This connecting link joins a switch's hand lever to its sliding fuse carrier, on the right flank. It pushes and pulls with 150 N. Sizes in mm; x is measured from the switch's middle.

- Rear and front trunnions, both 6.85 across, 48.7 apart, end at x 23.6. Pins with heads 8.2 across and 0.8 thick sit on their ends.
- The lever's arm face is at x 21.9 by the rear trunnion; the carrier's flank is at x 19 by the front one. A neighbouring device starts at x 24.75.
- When open, the link folds into a recess of the arm. Its edge is an arc of radius 56.2 that rises 13.9 above the line between trunnions. The front eye then lies in a round notch right through the arm, 14.45 across, and is the lever's open stop.
- There a stud on the arm, a cone with 45° sides, 3.5 across at its foot and 0.9 high, stands 18.5 along that line from the rear trunnion and 6.3 above it. Behind the stud the arm has room to bend 0.5 inward. It should click into the link and hold it.
- 40,000 a year, indoors, beside live parts.

Between arm and neighbour there are 2.85 mm, so the link is a flat plate 2.4 mm thick, from x 22 to 24.4. Being next to live parts, it is insulating: PA6-GF30 V0, moulded between two plates with all holes along the pull.

Its back is an arc of radius 56 mm to fit the recess with 0.2 mm play. The curve puts the plate's middle above the line of force. At the weakest section, through the stud's hole and groove, 150 N gives less than 20 MPa in the link's own plane.

Both eyes have 7 mm bores. Shallow recesses, 10 and 9 mm across, sink the pin heads flush. A boss on the front eye fills the gap to the carrier and lengthens that bearing.

The stud runs in a groove 0.9 mm deep. Just before the 3.5 mm hole the groove is only 0.3 mm deep, so link and arm must spring 0.5 mm further apart to pass the stud, which then holds. Only 0.35 mm is free between link and neighbour, so the arm must bend inward by at least 0.15 mm.

CAD program (FreeCAD, mm):

```python
"""Link right."""

import math
import FreeCAD as App
import Part
from FreeCAD import Vector

PLAY = 0.2
DRAFT = 0.5
FLANK = 19.2
REAR_EYE, FRONT_EYE, EYE_R, EYE_BORE = Vector(14.5, 94.5, 0), Vector(63.2, 93.2, 0), 7.2, 7
LINK_BACK_R = 56
LINK_BELLY_R = 41
ARM_STEP = 21.9
LINK_IN, LINK_OUT, TRUNNION_END = ARM_STEP + PLAY / 2, 24.4, 23.6
LINK_HOLE = Vector(33.2, 100.3, 0)
DETENT = 3.5
STUD_RISE = 0.9
STUD_BITE = 0.5


def on_side(point, x):
    """The side view's point (u, v) at x; u runs along -y and v along z."""
    return Vector(x, -point.x, point.y)


def disc(centre, across, start, end):
    return Part.makeCylinder(across / 2, end - start, on_side(centre, start), Vector(1, 0, 0))


def turned(point, centre, angle):
    return App.Rotation(Vector(0, 0, 1), angle).multVec(point - centre) + centre


def arc(points, x):
    return Part.Arc(*[on_side(p, x) for p in points]).toShape()


def line(a, b, x):
    return Part.LineSegment(on_side(a, x), on_side(b, x)).toShape()


def pad(edges, start, end):
    """Extrudes a closed outline from start to end."""
    return Part.Face(Part.Wire(edges)).extrude(Vector(end - start, 0, 0))


LINK_L = (FRONT_EYE - REAR_EYE).Length


def link_edge(radius, side):
    """Start, middle and end of the arc that touches both eyes above (side 1) or below (side -1)."""
    a, b, reach = REAR_EYE, FRONT_EYE, radius - side * EYE_R
    middle = (a + b) * 0.5
    down = Vector(b.y - a.y, a.x - b.x, 0).normalize()
    centre = middle + down * math.sqrt(reach**2 - LINK_L**2 / 4)
    return [centre + (p - centre).normalize() * radius for p in (a, middle, b)]


def stud_way():
    """The arm's stud runs along this groove and clicks over its shallow end into the link's hole"""
    out = (LINK_HOLE - REAR_EYE).normalize() * ((DETENT + 2 * PLAY) / 2)
    top = ARM_STEP + STUD_RISE
    steps = []
    for start, floor in ((0, top - STUD_BITE), (7.5, top + 0.1)):
        near, far = [[turned(LINK_HOLE + out * s, REAR_EYE, a) for a in (start, 15, 30)] for s in (-1, 1)]
        steps.append(pad([
            arc(near, LINK_IN),
            line(near[2], far[2], LINK_IN),
            arc(far[::-1], LINK_IN),
            line(far[0], near[0], LINK_IN),
        ], LINK_IN, floor))
    return steps[0].fuse(steps[1]).removeSplitter()


def make_link_right():
    back, belly = link_edge(LINK_BACK_R, 1), link_edge(LINK_BELLY_R, -1)
    link = pad([
        arc(back, LINK_IN),
        arc([back[2], FRONT_EYE + Vector(EYE_R, 0, 0), belly[2]], LINK_IN),
        arc(belly[::-1], LINK_IN),
        arc([belly[0], REAR_EYE - Vector(EYE_R, 0, 0), back[0]], LINK_IN),
    ], LINK_IN, LINK_OUT)
    link = link.makeChamfer(0.4, [e for e in link.Edges if e.CenterOfMass.x > LINK_OUT - 0.01])

    boss_r, boss_h = EYE_R - 0.1, LINK_IN - FLANK
    boss = Part.makeCone(boss_r, boss_r - boss_h * math.tan(math.radians(DRAFT)), boss_h,
                         on_side(FRONT_EYE, LINK_IN), Vector(-1, 0, 0))
    link = link.fuse(boss).removeSplitter()

    link = link.cut(stud_way())
    link = link.cut(disc(LINK_HOLE, DETENT, LINK_IN, LINK_OUT))
    for place, recess in ((REAR_EYE, 10), (FRONT_EYE, 9)):
        link = link.cut(disc(place, EYE_BORE, FLANK, LINK_OUT))
        link = link.cut(disc(place, recess, TRUNNION_END - 0.1, LINK_OUT))
    return link.removeSplitter()


result = make_link_right()
Part.show(result)
```
